Please design the trim ring that closes the outer face of each wheel on our 1/10-scale racing car. It covers the glue joint between tyre and rim, keeps grit from lifting the edge, and should look like the bolted ring of a full-size off-road wheel.

Take the rim's outer face as datum. The rim shows there from 25 to 27.95 mm radius. The tyre's bead lies flush with it from 28 to 32.3 mm, where the sidewall begins to rise. The sidewall stands about 3 mm above the datum further out, and nothing may stand beyond it, or walls will scrape it off. The wheel nut must stay reachable through the middle.

The tyre's own glue carries the drive, so the ring only holds the edge down. It spins at up to 3,300 rpm. We need 80 a year.

The ring must bridge a glue joint at 28 mm radius, so it runs from 25 to 32 mm and gets 3 mm of rim and 4 mm of tyre bead to be glued to. The outer edge stops 0.3 mm short of the rising sidewall.

It is 1.8 mm thick with bevelled edges. Eighteen hexagons, 1.8 mm across and 0.7 mm high, give the look of bolts; real ones would add weight and work for no load. The total of 2.5 mm stays below the sidewall.

Sintered PA12 forms the small heads together with the ring and needs no mould, which 80 a year would not repay. Silver paint finishes it.

The model, in CadQuery:

```python
"""Bead ring."""

import math
import cadquery as cq

RING_BOLTS = 18

ring = (
    cq.Workplane("XZ")
    .polyline([(25, 0), (32, 0), (32, 1.2), (31.4, 1.8), (25.6, 1.8), (25, 1.2)])
    .close()
    .revolve(360, (0, 0), (0, 1))
)
bolts = (
    cq.Workplane("XY", origin=(0, 0, 1.8))
    .polarArray(28.8, 0, 360, RING_BOLTS)
    .polygon(6, 2 * 1.8 / math.sqrt(3))
    .extrude(2.5 - 1.8)
)

result = ring.union(bolts)
```
